Our electronics group is laying out the circuit that charges three capacitors to 3,000 V and fires them through a sample; you design the bare board it is built on. They need 430 cm² of area. Dimensions are in mm from the middle of the fixings, +y to the front.

The board lies on six nylon spacers with M4 threads, 8 mm across, at (±114, −78), (30, −78), (±114, 78) and (38, 78). Socket sleeves behind end at y −89.5, wires in front begin at y 92, screw wells stand beyond x ±128. Three 3.2 mm capacitor leads rise at y −84.5, x −89, −67 and −23, and must stay in line with their terminals. The pulse switch's legs, 3 kV apart, straddle y −9.5 for about 30 mm round x 28.

Components weigh about 0.3 kg, to be confirmed; transport shocks reach 10 g. 1,500 boards a year, indoors.

The circuit needs 430 cm², and the sleeves, wires and wells set the limits. A board of 250 × 176 mm gives 440 cm² and leaves 1.5 mm behind, 4 mm in front and 3 mm at each side. It is etched and routed from 2 mm FR4, then coated once the components are on.

Six 4.3 mm holes take M4 screws into the spacers. The bare board weighs 25 × 17.6 × 0.2 cm × 1.85 g/cm³ = 163 g. With its components, a 10 g shock puts 0.46 × 9.81 × 10 / 6 = 7.5 N on each spacer on average.

A slot of 34 × 3 mm runs between the pulse switch's legs. Leakage along the surface must go round its ends instead of straight across.

Three notches in the rear edge, 4 mm wide and 6 mm deep, each hold a capacitor lead in line with 0.4 mm play per side. They are open to the rear, so a lead can be laid in from the edge without threading it.

The part in build123d (millimetres):

```python
"""Pulse board."""

from build123d import *

cans = {10: (-76, 65, 100), 15: (0, 90, 130), 25: (76, 140, 160)}  # microfarads: place, length and the place of its strap
pulse_size = (250, 176)
pulse_t = 2
pulse_screws = [(-114, -78), (30, -78), (114, -78), (-114, 78), (38, 78), (114, 78)]
switch_slot_at, switch_slot = (28, -9.5), (34, 3)  # for creepage, between the pulse switch's legs
bank_x, bank_y, rail_y, lead_notch = -89, -31, -78, (4, 6)  # a notch in the rear edge keeps each can's lead in line
pads = {"10+": (bank_x, bank_y, 0), "15+": (-67, bank_y, 0), "extender+": (-45, bank_y, 0), "25+": (-23, bank_y, 0), "box+": (94, -38, 0),
        "extender-": (55, rail_y, 0), "bank-": (64, rail_y, 0), "box-": (82, rail_y, 0), "earth": (91, rail_y, 0),
        "out+": (89, -7, 90), "out-": (114, -18, 90), "spare-": (114, -27, 90), "box line": (-119.5, -62, 0), "extender line": (-110.5, -62, 0),
        "12 V+": (-76, 78, 180), "12 V-": (-67, 78, 180)}  # the pulse board's spring terminals, and the way each faces

with BuildPart() as board:
    with BuildSketch():
        RectangleRounded(*pulse_size, 2)
        with Locations(pulse_screws):
            Circle(2.15, mode=Mode.SUBTRACT)
        with Locations(switch_slot_at):
            SlotOverall(*switch_slot, mode=Mode.SUBTRACT)
        with Locations([(pads[f"{uf}+"][0], -pulse_size[1] / 2) for uf in cans]):
            SlotOverall(2 * lead_notch[1], lead_notch[0], rotation=90, mode=Mode.SUBTRACT)
    extrude(amount=pulse_t)

result = board.part
```
